Each of a bait boat's two propellers needs a cage that keeps weed out and lets water through. The boat's stern is also put down on it: up to 37 N, on gravel. The datum is on the ground under the shaft, level with the aft face of the hull's skeg. The hull's flat underside lies 64 mm up and the shaft 37 mm. Where it meets the underside, the skeg is 20 mm wide at its aft face and widens by 0.7 mm per millimetre forward; its sides lean in 2° toward its sole, which is 4 mm up. The 42 mm propeller turns from 12 to 30 mm aft. Screw holes of 2.3 mm, 9 mm deep, open downward in the hull 26 mm to each side, at 18 mm forward and 42 mm aft. A drain plug with a 15 mm head sits in the skeg's sole 24 mm forward, and a coin must reach it from below. Make it for 10,000 a year.

Gravel and cold call for a tough plastic more than a stiff one, so I mould the cage in an impact-grade polypropylene copolymer, with 1.8 mm walls; the plain homopolymer turns brittle near 0 °C. Its sole lies on the ground, 4 mm below the skeg, and takes the wear.

Water enters through seven rows of slots in the sides and sole, 7 to 8 mm wide at 12 mm pitch. The jet leaves through a grille of twelve windows, 15.8 × 10.4 mm each. Together they span 51 × 46 mm, more than the propeller's disc, and 82% of that field is open.

The front is notched to fit round the skeg with 0.8 mm of play. In the sole the first two slots run together into an opening of about 17 × 20 mm, so the drain plug can be turned and taken out.

Four lugs, 3 mm thick, lie against the hull and take screws from below, so the cage comes off to clear a propeller. The walls lean 4°, which lets the moulding leave its core.

CAD program (build123d, mm):

```python
"""Weed guard. y runs aft and z up; the brief's datum lies at (0, 180, 0)."""

import functools
import math
from build123d import *

CLEAR_D = 3.4
RIM_Z = 155
KEEL_X = 106
KEEL_Z = 4
COUNTER_Z = 64  # underside over the propeller
SKEG_Y = 100
SKEG_HALF = 38
POST_Y = 180
POST_HALF = 10
DRAIN_Y = 156
SHAFT_Z = 37
GUARD_Y, GUARD_HALF, GUARD_WALL, GUARD_LEAN, GUARD_R = (136, 243), 33.5, 1.8, 4, 4
GUARD_SOLE, GUARD_BILGE_Z, GUARD_HEEL, GUARD_PLAY = 24, 10, (229, 10), 0.8
GUARD_SLOT, GUARD_PITCH, GUARD_ROWS, GUARD_BAR, GUARD_BAND = 8, 12, 7, (9, 12), 9
GUARD_FIRST = DRAIN_Y - GUARD_PITCH / 2  # the first two slots in its sole are one, round the drain plug
GUARD_LUG_X, GUARD_LUG_T, GUARD_LUG_ROWS = 26, 3, (1, 6)
GRILLE, GRILLE_PITCH, GRILLE_COUNT, GRILLE_R, GRILLE_Z = (15.8, 10.4), (17.5, 12), (3, 4), 2, 36  # open over the whole jet
UP = (Align.CENTER, Align.CENTER, Align.MIN)
SIDES = (1, -1)  # port, starboard


def tan(angle):
    return math.tan(math.radians(angle))


def facet(a, b, c, inside=(0, 0, RIM_Z)):
    """The plane through three corners, facing away from inside."""
    a, b, c = map(Vector, (a, b, c))
    normal = (b - a).cross(c - a).normalized()
    return Plane(a, z_dir=normal if normal.dot(a - Vector(inside)) > 0 else -normal)


def leaning(a, b, z, lean, inset=0.0):
    """The plane over the level line a to b that faces to its left and leans back by lean."""
    a, b = Vector(*a, z), Vector(*b, z)
    out = Vector(0, 0, 1).cross(b - a).normalized()
    return Plane(a - out * inset, x_dir=a - b, z_dir=out + Vector(0, 0, tan(lean)))


def corner(a, b, c):
    """Where three planes meet."""
    n, d = [p.z_dir for p in (a, b, c)], [p.z_dir.dot(p.origin) for p in (a, b, c)]
    return (n[1].cross(n[2]) * d[0] + n[2].cross(n[0]) * d[1] + n[0].cross(n[1]) * d[2]) / n[0].dot(n[1].cross(n[2]))


def flip(v):
    return Vector(-v.X, v.Y, v.Z)


def mirrored(plane):
    return Plane(flip(plane.origin), x_dir=flip(plane.x_dir), z_dir=flip(plane.z_dir))


def both(*planes):
    return [*planes, *(mirrored(p) for p in planes if abs(p.z_dir.X) > 1e-9)]


def level(z):
    return Plane.XY.offset(z)


def across(y):
    return Plane((0, y, 0), x_dir=(1, 0, 0), z_dir=(0, 1, 0))


def pairs(points):
    return [(s * p[0], *p[1:]) for p in points for s in SIDES]


def faceted(planes, inset, low, high):
    """The block from low to high that lies inset behind all the planes."""
    with BuildPart() as block:
        with Locations((0, 0, low)):
            Box(460, 660, high - low, align=UP)
        for plane in planes:
            split(bisect_by=plane.offset(-inset), keep=Keep.BOTTOM)
    return block.part


def pad(width, length, radius, height, draft):
    """A rounded block from z = 0, up or down, that starts at the given size and widens."""
    with BuildPart() as block:
        for z in (0, height):
            more = abs(z) * tan(draft)
            with BuildSketch(level(z)):
                RectangleRounded(width + 2 * more, length + 2 * more, radius + more)
        loft(ruled=True)
    return block.part


def on(plane, x=None, y=None, z=None):
    """The point of a plane that has the two given coordinates."""
    return corner(plane, *(cut for cut, v in ((Plane.YZ.offset(x or 0), x), (across(y or 0), y), (level(z or 0), z)) if v is not None))


GUARD_SCREW_AT = pairs([(GUARD_LUG_X, GUARD_FIRST + GUARD_PITCH * row) for row in GUARD_LUG_ROWS])
SKEG = [leaning((KEEL_X + POST_HALF, POST_Y), (KEEL_X + SKEG_HALF, SKEG_Y), COUNTER_Z, -2), leaning((KEEL_X - SKEG_HALF, SKEG_Y), (KEEL_X - POST_HALF, POST_Y), COUNTER_Z, -2),
        leaning((0, POST_Y + 0.5), (1, POST_Y + 0.5), SHAFT_Z, -1)]
GUARD_BILGE = (GUARD_HALF - (COUNTER_Z - GUARD_BILGE_Z) * tan(GUARD_LEAN), 0, GUARD_BILGE_Z)
GUARD_BACK = leaning((0, GUARD_Y[1]), (1, GUARD_Y[1]), COUNTER_Z, -GUARD_LEAN)
GUARD_INSIDE = (0, GUARD_HEEL[0] - 20, SHAFT_Z)
GUARD_FACETS = both(leaning((GUARD_HALF, 1), (GUARD_HALF, 0), COUNTER_Z, -GUARD_LEAN), GUARD_BACK, leaning((1, GUARD_Y[0]), (0, GUARD_Y[0]), COUNTER_Z, -GUARD_LEAN),
                    facet(GUARD_BILGE, (GUARD_SOLE, 0, 0), (GUARD_SOLE, 1, 0), GUARD_INSIDE),
                    facet((0, GUARD_HEEL[0], 0), (1, GUARD_HEEL[0], 0), on(GUARD_BACK, x=0, z=GUARD_HEEL[1]), GUARD_INSIDE))


def guard_body(inset):
    with BuildPart() as body:
        add(faceted(GUARD_FACETS, inset, inset, COUNTER_Z + inset))
        fillet([e for e in body.edges() if e.center().Z < COUNTER_Z - 1], GUARD_R - inset)
    return body.part


def skeg_notch():
    """Where the guard fits round the skeg."""
    def wide(z):
        return on(SKEG[0].offset(GUARD_PLAY), y=GUARD_Y[0] + (COUNTER_Z - z) * tan(GUARD_LEAN), z=z).X - KEEL_X, z
    low = KEEL_Z - GUARD_PLAY
    half = [(wide(low)[0] - 1.5, low), wide(low + 1.5), wide(COUNTER_Z - 5), (GUARD_HALF + 1, COUNTER_Z + 1)]
    with BuildPart() as notch:
        with BuildSketch(Plane.XZ.offset(1 - GUARD_Y[0])):
            Polygon(*half, *((-x, z) for x, z in half[::-1]), align=None)
        extrude(amount=-8)
    return notch.part


def grille_windows():
    with BuildPart() as windows:
        with BuildSketch(Plane.XZ.offset(-GUARD_Y[1] - 1)):
            with Locations((0, GRILLE_Z)):
                with GridLocations(*GRILLE_PITCH, *GRILLE_COUNT):
                    RectangleRounded(*GRILLE, GRILLE_R)
        extrude(amount=7.5)
    return windows.part


@functools.cache
def make_weed_guard():
    rows = [GUARD_FIRST + GUARD_PITCH * k for k in range(GUARD_ROWS)]
    with BuildPart() as guard:
        add(guard_body(0))
        add(guard_body(GUARD_WALL), mode=Mode.SUBTRACT)
        add(skeg_notch(), mode=Mode.SUBTRACT)
        for k, y in enumerate(rows):
            top = COUNTER_Z - (GUARD_LUG_T if k in GUARD_LUG_ROWS else GUARD_BAND)
            with Locations(*pairs([(GUARD_BAR[1] + 15, y, top)])):
                add(pad(30, GUARD_SLOT - 1, 1, -top - 1, 0.6), mode=Mode.SUBTRACT)
            with Locations((0, y, GUARD_HEEL[1])):
                add(pad(2 * GUARD_BAR[0] - 1, GUARD_SLOT - 0.6, 1, -GUARD_HEEL[1] - 1, 0.6), mode=Mode.SUBTRACT)
        with Locations((0, DRAIN_Y, GUARD_HEEL[1])):
            add(pad(2 * GUARD_BAR[0] - 1, GUARD_PITCH, 1, -GUARD_HEEL[1] - 1, 0.6), mode=Mode.SUBTRACT)
        add(grille_windows(), mode=Mode.SUBTRACT)
        for x, y in GUARD_SCREW_AT:
            with BuildSketch(level(COUNTER_Z)):
                with Locations((math.copysign(GUARD_HALF - 1, x), y)):
                    Rectangle(2 * (GUARD_HALF - 1 - GUARD_LUG_X), GUARD_SLOT - 1.2)
                Rectangle(2 * GUARD_HALF - 1, 1000, mode=Mode.INTERSECT)
                with Locations((x, y)):
                    Circle(GUARD_SLOT / 2 - 0.6)
                    Circle(CLEAR_D / 2, mode=Mode.SUBTRACT)
            extrude(amount=-GUARD_LUG_T)
    return guard.part


result = make_weed_guard()
```
